Along the underside of an aeroplane's tail boom, two half shells of 1.2 mm ASA meet on the centre line, and this part ties them together from inside over at least the first 500 mm behind a collar that ends at y = 0. The underside is gently rounded in front and narrows to a sharp keel behind; formers cross it at y = 166 and 356 mm and leave at least 4 mm between the skin's inside and their lower edge. Side load on the fin twists the boom and puts about 0.3 N/mm of shear along the seam, at -15 to +60 °C, and production is 200 booms a year.

The section changes from a shallow curve to a sharp keel, so a flat strip would not lie against both shells. I vacuum-form this one from ASA, which expands with the shells and bonds like them.

It is 12 mm wide, 6 mm to each side of the seam. A shear of 0.3 N/mm over 6 mm is 0.05 MPa in the adhesive, so a wider strip would add only mass, far behind the aircraft's centre of gravity.

The wall is 1.2 mm and sits on a 0.15 mm glue line. Together they take 1.35 mm of the 4 mm under the formers, so the strip passes beneath them in one piece. It begins 0.2 mm behind the collar and runs for 506 mm.

CAD program (FreeCAD, mm):

```python
"""Keel strip. The collar's end, y = 0 in the brief, lies at y = 1074 here; the seam is at x = 0, and z points up."""

import math
import FreeCAD as App
import Part
from FreeCAD import Vector

BOOM_WALL = 1.2
GLUE = 0.15  # bond line between a skin and what it is laid on
STRIP_T = 1.2
SPINE_HALF = 6
KEEL_STRIP_Y = 1580
PLAY = 0.2  # gap between the collar and the strip
SPIGOT_Y = (1038, 1074)
BOOM_ROWS = [
    (1030, 452, 1030, 274, 0.511, 2.2, 2, 2.45, 2.2, 0),
    (1058, 447, 1058, 276, 0.509, 2.1, 2, 2.4, 2.2, 0),
    (1110, 439, 1110, 279, 0.506, 2.05, 2, 2.4, 2.2, 0),
    (1210, 429, 1215, 281, 0.5, 2, 2, 2.4, 2.1, 0),
    (1320, 431, 1345, 276, 0.46, 2.1, 2, 2.5, 2, 0),
    (1420, 444, 1490, 263, 0.38, 2.5, 2, 3.2, 2, 1),
    (1490, 468, 1620, 246, 0.3, 3, 2, 5.5, 2, 6),
    (1540, 499, 1750, 215, 0.22, 3.2, 2, 8, 2, 14),
    (1580, 531, 1850, 290, 0.22, 3.2, 2, 8, 2, 18),
    (1613, 566, 1900, 425, 0.23, 3.2, 2, 8, 2, 20),
    (1637, 606, 1930, 545, 0.24, 3.2, 2, 8, 2, 20),
    (1643, 648, 1950, 648, 0.24, 3.2, 2, 8, 2, 20),
    (1641, 675, 1965, 695, 0.24, 3.2, 2, 8, 2, 20),
]
BOOM_WIDTHS = [(1000, 104), (1058, 96), (1110, 88), (1210, 72), (1400, 43), (1540, 24), (1620, 15), (1700, 6), (2000, 6)]
FIN_HALF, FIN_TAPER, FIN_EDGE = 16.5, 95, 3  # thickest half; length over which it tapers to the trailing edge's half
KEEL_Y = 1652
KEEL_Z = 250
FIN_TOP = 648
RAKE = 29.4


def sin(degrees):
    return math.sin(math.radians(degrees))


def cos(degrees):
    return math.cos(math.radians(degrees))


def mix(a, b, share):
    return a + (b - a) * share


def ease(value, start, end):
    t = min(max((value - start) / (end - start), 0), 1)
    return t * t * (3 - 2 * t)


def fair(rows, knots):
    """A function that runs smoothly through the rows, which stand at the knots."""
    steps = [b - a for a, b in zip(knots, knots[1:])]
    rates = [[(v - u) / h for u, v in zip(a, b)] for a, b, h in zip(rows, rows[1:], steps)]
    inner = [[(p * k + q * h) / (h + k) if p * q else 0 for p, q in zip(a, b)] for a, b, h, k in zip(rates, rates[1:], steps, steps[1:])]
    slopes = [rates[0], *inner, rates[-1]]

    def row(s):
        k = min(max(sum(knot <= s for knot in knots) - 1, 0), len(steps) - 1)
        t, h = (s - knots[k]) / steps[k], steps[k]
        return [(1 + 2 * t) * (1 - t) ** 2 * a + t * (1 - t) ** 2 * h * p + t * t * (3 - 2 * t) * b + t * t * (t - 1) * h * q
                for a, b, p, q in zip(rows[k], rows[k + 1], slopes[k], slopes[k + 1])]
    return row


def oval(angle, above, below):
    """Across and up, -1 to 1, on a section that is fuller than an ellipse; the angle runs from the top."""
    across, up = sin(angle), cos(angle)
    side, crown = above if up > 0 else below
    r = 1.2
    for _ in range(12):
        p, q = abs(r * up) ** side, abs(r * across) ** crown
        r -= r * (p + q - 1) / (side * p + crown * q)
    return r * across, r * up


BOOM_KNOTS = [0]
for a, b in zip(BOOM_ROWS, BOOM_ROWS[1:]):
    BOOM_KNOTS.append(BOOM_KNOTS[-1] + math.dist(a[:2], b[:2]) + math.dist(a[2:4], b[2:4]))
boom_row = fair(BOOM_ROWS, BOOM_KNOTS)
boom_width = fair(BOOM_WIDTHS, [row[0] for row in BOOM_WIDTHS])


def boom_point(s, angle):
    top_y, top_z, low_y, low_z, widest, *full, sink = boom_row(s)
    across, up = oval(angle, full[:2], full[2:])
    t = widest - up * (widest if up > 0 else 1 - widest)
    y, z = mix(top_y, low_y, t), mix(top_z, low_z, t)
    ahead = (KEEL_Y - y) * cos(RAKE) + (z - KEEL_Z) * sin(RAKE)
    fin = FIN_EDGE + (FIN_HALF - FIN_EDGE) * math.tanh(ahead / FIN_TAPER) * mix(1, 0.85, ease(z, 450, FIN_TOP + 50))
    boom = (1 - ease(y, 1110, 1420) * ease(z, 345, 470)) * (1 - ease(y, 1500, 1680))
    return Vector((mix(fin, boom_width(y)[1], boom) + sink * t) * across - sink * t, y, z)


def outward(point, s, angle):
    along, around = point(s + 0.5, angle) - point(s - 0.5, angle), point(s, angle + 0.2) - point(s, angle - 0.2)
    return around.cross(along).normalize()


def hull(point, start, end, count, inset, arc, back, step=5.625):
    """The solid through evenly spaced sections of a surface, moved inward along its normal by inset.
    Each section is an arc, closed by straight lines that run back from its ends."""
    wires, steps = [], round((arc[1] - arc[0]) / step)
    for i in range(count):
        s, points = mix(start, end, i / (count - 1)), []
        axis = (point(s, 0) - point(s, 180)).cross(Vector(1, 0, 0)).normalize()
        for k in range(steps + 1):
            way = outward(point, s, arc[0] + k * step)
            if i in (0, count - 1):  # the end sections stay flat
                way = way - axis * way.dot(axis)
            points.append(point(s, arc[0] + k * step) - way * inset)
        curve = Part.BSplineCurve()
        curve.interpolate(Points=points, Parameters=[float(k) for k in range(steps + 1)])
        corners = [points[-1], points[-1] + back, points[0] + back, points[0]]
        edges = [curve.toShape()] + [Part.makeLine(a, b) for a, b in zip(corners, corners[1:])]
        wires.append(Part.Wire(edges))
    return Part.makeLoft(wires, True, False, False, 8)


LEFT_HALF = dict(arc=(-11.25, 191.25), back=Vector(-40, 0, 0))


def boom_body(inset=0.0):
    """The left half of boom and fin."""
    return hull(boom_point, 0, BOOM_KNOTS[-1], 44, inset, **LEFT_HALF)


def box(x, y, z):
    """A block between the given pairs of limits."""
    return Part.makeBox(abs(x[1] - x[0]), abs(y[1] - y[0]), abs(z[1] - z[0]), Vector(min(x), min(y), min(z)))


span = (SPIGOT_Y[1] + PLAY, KEEL_STRIP_Y)
heights = (0, 330)

strip = box((0, SPINE_HALF), span, heights)
strip = strip.common(boom_body(BOOM_WALL + GLUE))
strip = strip.cut(boom_body(BOOM_WALL + GLUE + STRIP_T))
strip = strip.fuse(strip.mirror(Vector(0, 0, 0), Vector(1, 0, 0))).removeSplitter()

result = strip
Part.show(result)
```
